Two of these per machine, 200 a year. Each is the core of a finger knob that clamps the mask holder in a contact mask aligner; the operator loosens it by half a turn to change masks.

The datum is the outer face of the clamp rail, on which the part presses. The rail is 7 mm thick with a 5.2 mm hole. Behind it the steel frame is tapped M5 through its 11 mm wall. A wafer slide passes behind that wall, so nothing may reach deeper than 18 mm.

Outside, an aluminium grip surrounds the part from 1 to 19.5 mm before the datum. Its bore is 13.0 mm and its rim 19 mm.

Careless hands count: 50 N at the rim makes 0.475 N m, and so a pull of 475/(0.2 x 5) = 475 N. With the knob loose, 50 N may also push sideways at the grip's middle, 10 mm out. The clean room is at 21 °C, and the knobs are wiped with isopropanol.

Screw and knob core are one turned piece, so nothing can work loose between them. The M5 shank is 15 mm long: 7 mm pass the rail and 8 mm engage the frame, which leaves the tip 3 mm short of the slide's side of the wall.

The head is 13.05 mm across and 20 mm long. It holds the grip by 0.05 mm of interference, and its flat shoulder presses on the rail. The grip starts 1 mm out, so only steel rubs there.

Tightened carelessly, the 3.88 mm relief under the head carries 475/11.8 = 40 MPa of tension. The sideways push is worse. With the knob loose by 0.4 mm it bends the thread's core at the frame with 50 x 17.4/6.4 = 136 MPa, still below the yield of 303, about 240 MPa.

Thread and shoulder are cut in one set-up, so the shoulder lies square on the rail. Stainless steel stands the wiping without a coating.

The part in CadQuery (millimetres):

```python
"""Clamp screw."""

import math
import cadquery as cq

PITCH = {2: 0.4, 3: 0.5, 4: 0.7, 5: 0.8, 6: 1, 8: 1.25, 10: 1.5}


def turned(*profile):
    """A profile of (diameter, z), revolved about Z."""
    return (
        cq.Workplane("XZ")
        .polyline([(d / 2, z) for d, z in profile])
        .close()
        .revolve(360, (0, 0), (0, 1))
    )


def stud(d, pitch, tip, shoulder):
    """The profile of a male thread, from its chamfered tip to the relief under its shoulder."""
    step, root = math.copysign(pitch, shoulder - tip), d - 1.4 * pitch
    return [(root, tip), (d, tip + 0.7 * step), (d, shoulder - 2 * step), (root, shoulder - 2 * step), (root, shoulder)]


screw = turned((0, -15), *stud(5, PITCH[5], -15, 0), (13.05, 0), (13.05, 19.5), (12, 20), (0, 20))

result = screw
```
